Please design the body of an 80 mm servo motor, 20,000 a year. It joins two end shields 92 mm apart, holds the stator and sheds about 70 W to air and to the front shield.

Datum: rear end and shaft axis, seen from the shaft end. The stator is 72.09 mm across and lies from 14.5 to 70.5. A notch 3.1 wide runs along its top, with its floor 34.4 from the axis. It must not turn under 7.1 N m, even at 95 °C. The front shield's register needs a 71 bore, the rear one's 72.

Each shield has four M5 screws at (34.5, -21), (21, 34.5), (-34.5, 21) and (-21, -34.5). A 3.1 hole in the rear shield at (-21, 34.5) is there to clock it. M5 mounting screws at (±31.8, ±31.8) must be reachable alongside the body. A 54 x 33 label goes on top. Stay within 80 mm square.

The section is the same over all 92 mm, so I extrude it in 6063-T6 and get cooling ribs and four screw ports without machining. The ports come out at tapping size and are threaded 15 mm deep at each end.

Three sides carry eight grooves each. Their floors follow a radius of 37.8, which leaves at least 1.8 mm over the 72 bore. The corners are relieved to 26 mm from the middle, so an M5 head has 1.6 mm beside it. The top keeps a flat strip 37 wide for the label.

The bore is extruded at 70 and turned to 72, then 71 from 70.5 onward. That step is the stator's stop.

Hot aluminium outgrows the stator by about 0.06 of the 0.09 mm shrink. A 3 mm pin hole under the label, 26 from the rear end, therefore lets a pin stand in the notch and take the torque. A second reamed hole at the rear holds the shield's dowel.

The model, in CadQuery:

```python
"""Housing. z = 0 is the rear end."""

from math import radians, sqrt, tan
import cadquery as cq

FLANGE_T = 10
LEAD_IN = 0.5
PITCH = {2.5: 0.45, 3: 0.5, 4: 0.7, 5: 0.8, 10: 1}
TIE_OUT = 34.5
TIE_ACROSS = 21
TIE_THREAD = 5
TIE_TAP_L = 15
HOUSING, HOUSING_L, WING, RELIEF_R, WING_R = 78, 92, 26, 4, 1
GROOVES, GROOVE_PITCH, GROOVE_W, GROOVE_ROOT_R, RIB_R = 8, 4.2, 2.2, 37.8, 0.5
FLUTES, FLUTE_R = (18.3, 20.8, 23.3), 0.5
SERRATIONS, SERRATION_R = (31.6, 33.2, 34.8, 36.4), 0.4
STRIP_W, STRIP_DEPTH = 37, 0.5
FRONT_BORE, STATOR_BORE, BORE_FLARE = 71, 72, 0.8
PIN_D = 3
PIN_GRIP = 0.01
STATOR_PIN_L, Z_STATOR_PIN = 4, -76
DOWEL_HOLE_L = 6
Z_STACK = -31.5


def lean(length, angle):
    return length * tan(radians(angle))


def tap_drill(thread):
    return thread - PITCH[thread]


Z_REAR = -FLANGE_T - HOUSING_L
STRIP_Y = HOUSING / 2 - STRIP_DEPTH
TIES = [(-TIE_OUT, TIE_ACROSS), (-TIE_ACROSS, -TIE_OUT), (TIE_OUT, -TIE_ACROSS), (TIE_ACROSS, TIE_OUT)]
DOWEL_AT = (-TIE_ACROSS, TIE_OUT)


def turned(*points):
    """Round feature, from (diameter, z) corners of its half section."""
    return cq.Workplane("XZ").polyline([(d / 2, z) for d, z in points]).close().revolve(360, (0, 0), (0, 1))


def plain_hole(d, depth):
    """A blind hole below z = 0, with the point of its drill."""
    return turned((0, 0), (d, 0), (d, -depth), (0, -depth - lean(d / 2, 20)))


def cross_outline(width, height, arm_w, arm_h, relief_r, corner_r, length):
    """A rectangular bar with its four corners relieved."""
    cross = (
        cq.Workplane("XY").rect(width, arm_h).extrude(length)
        .union(cq.Workplane("XY").rect(arm_w, height).extrude(length))
    )

    def outer(edge):
        c = edge.Center()
        return abs(c.x) > width / 2 - 1e-3 or abs(c.y) > height / 2 - 1e-3

    cross = cross.edges("|Z").filter(lambda e: not outer(e)).fillet(relief_r)
    return cross.edges("|Z").filter(outer).fillet(corner_r)


def housing_extrusion():
    half = HOUSING / 2
    body = cross_outline(HOUSING, HOUSING, 2 * WING, 2 * WING, RELIEF_R, WING_R, HOUSING_L)
    ribbed = (180, 270, 360)

    grooves = cq.Workplane("XY")
    for k in range(GROOVES):
        across = (k - (GROOVES - 1) / 2) * GROOVE_PITCH
        depth = half - sqrt(GROOVE_ROOT_R**2 - (abs(across) - GROOVE_W / 2) ** 2)
        grooves = grooves.moveTo(half, across).rect(2 * depth, GROOVE_W)
    grooves = grooves.extrude(HOUSING_L)
    for angle in ribbed:
        body = body.cut(grooves.rotate((0, 0, 0), (0, 0, 1), angle))
    # Roots and mouths of the grooves
    body = body.edges("|Z").filter(lambda e: min(abs(e.Center().x), abs(e.Center().y)) < FLUTES[0]).fillet(RIB_R)

    strip = (
        cq.Workplane("XY").center(0, half).rect(STRIP_W, 2 * STRIP_DEPTH).extrude(HOUSING_L)
        .edges("|Z").fillet(STRIP_DEPTH - 0.1)
    )
    body = body.cut(strip)

    inner_flutes = (
        cq.Workplane("XY").pushPoints([(half, side * FLUTES[0]) for side in (1, -1)])
        .circle(FLUTE_R).extrude(HOUSING_L)
    )
    for angle in ribbed:
        body = body.cut(inner_flutes.rotate((0, 0, 0), (0, 0, 1), angle))

    flutes = (
        cq.Workplane("XY").pushPoints([(half, side * at) for at in FLUTES[1:] for side in (1, -1)])
        .circle(FLUTE_R).extrude(HOUSING_L)
    )
    serrations = (
        cq.Workplane("XY").pushPoints([(at, side * WING) for at in SERRATIONS for side in (1, -1)])
        .circle(SERRATION_R).extrude(HOUSING_L)
    )
    for angle in (0, 90, 180, 270):
        body = body.cut(flutes.rotate((0, 0, 0), (0, 0, 1), angle))
        body = body.cut(serrations.rotate((0, 0, 0), (0, 0, 1), angle))

    return body.cut(cq.Workplane("XY").pushPoints(TIES).circle(tap_drill(TIE_THREAD) / 2).extrude(HOUSING_L))


HOUSING_BORE = [(STATOR_BORE + BORE_FLARE, 0), (STATOR_BORE, 2 * LEAD_IN), (STATOR_BORE, Z_STACK - Z_REAR), (FRONT_BORE, Z_STACK - Z_REAR),
                (FRONT_BORE, HOUSING_L - 2 * LEAD_IN), (FRONT_BORE + BORE_FLARE, HOUSING_L)]

housing = housing_extrusion().cut(turned((0, 0), *HOUSING_BORE, (0, HOUSING_L)))
for z in (0, HOUSING_L - TIE_TAP_L):
    housing = housing.cut(
        cq.Workplane("XY", origin=(0, 0, z)).pushPoints(TIES).circle(TIE_THREAD / 2).extrude(TIE_TAP_L)
    )

# Reamed holes of the dowel and the stator's pin
for hole in (plain_hole(PIN_D - PIN_GRIP, DOWEL_HOLE_L), plain_hole(PIN_D - 0.2, DOWEL_HOLE_L + 1)):
    housing = housing.cut(hole.rotate((0, 0, 0), (1, 0, 0), 180).translate((*DOWEL_AT, 0)))
housing = housing.cut(
    cq.Workplane("XZ", origin=(0, STRIP_Y, Z_STATOR_PIN - Z_REAR))
    .circle((PIN_D - PIN_GRIP) / 2).extrude(STATOR_PIN_L)
)

result = housing
```
